- Turns the push of a door button into a lift for an oven's latch.
- Datum: its pivot axis (level, left to right) and the button's stem axis, which runs 24 below it from front to back.
- Bearings: two moulded cradles with 4.4 mm slots, their inner faces 32.3 left and 19.2 right of the stem.
- Button: two pushers, 23 each side of the stem, with tips 5.2 wide and 7.2 high. At rest they stand 1.5 in front of the pivot axis, and they travel 7 backward.
- The stem's fixed sleeve, 11.4 across, passes through the lever's plane.
- Latch: a level round pin of about 7 mm, 25.7 behind the pivot, its underside 2.2 above it. It lies between 36 and 27 left of the stem and must rise at least 4.
- Load: a 40 N push, perhaps all on one pusher, against a jammed latch.
- Indoors; 200,000 a year.

A push at either end of the button has to lift a pin far to the left, so the lever is a paddle on a full-width shaft with one prong. PA6-GF30 gives the stiffness, and the mould parts through the shaft, so nothing needs a slide.

The paddle is 3 mm thick and forks into two legs, 8 mm wide, one under each pusher. Between them it stays 2.3 mm above the sleeve.

As the lever tilts, the pushers bear with their upper edges, about 20.4 mm below the pivot. Seven millimetres of travel turns it about 19° and lifts the latch pin by about 8 mm.

The prong reaches 31 mm back and is 3.2 × 7.5 at its root. A 40 N push gives 40 × 20.4 / 25.7 = 32 N at the pin, and 32 × 24 / 30 = 26 MPa at the root. The shaft is 4 mm thick, with 0.4 mm of play in its slots.

CAD program (CadQuery, mm):

```python
"""Opening lever. The origin lies on the pivot axis, straight above the stem's axis; x runs to the right, y up and z to the front."""

import cadquery as cq

DRAFT = 0.6
BUTTON_X = 235.5
STEM_Z = 40
PUSHER_X = 23
PIVOT_Z = 64
PIVOT_D = 4
ROCKER_X = (203.2, 254.7)
PADDLE = 3


def rib(x0, x1, y0, y1, root, tip, draft=DRAFT):
    """A drafted block from its root to its tip along z."""
    return (
        cq.Workplane("XY", origin=((x0 + x1) / 2, (y0 + y1) / 2, root))
        .rect(abs(x1 - x0), abs(y1 - y0))
        .extrude(tip - root, taper=draft)
    )


left, right = ROCKER_X[0] - BUTTON_X + 0.3, ROCKER_X[1] - BUTTON_X - 0.3
low, inner, outer = STEM_Z - PIVOT_Z - 1, PUSHER_X - 4, PUSHER_X + 4  # the paddle forks round the sleeve

paddle = (
    cq.Workplane("XY")
    .polyline([
        (left, 0), (left, -16), (-outer, low), (-inner, low), (-7, -16), (7, -16),
        (inner, low), (outer, low), (outer, -15), (right, -9), (right, 0),
    ])
    .close()
    .extrude(PADDLE / 2, both=True)
)
pivot = (
    cq.Workplane("YZ", origin=((left + right) / 2 + 0.5, 0, 0))
    .circle(PIVOT_D / 2)
    .extrude((right - left + 7) / 2, both=True)
)
lever = paddle.union(pivot).union(rib(left, left + 3.2, -6, 1.5, 0, -31))  # lifts the latch lever

result = lever
```
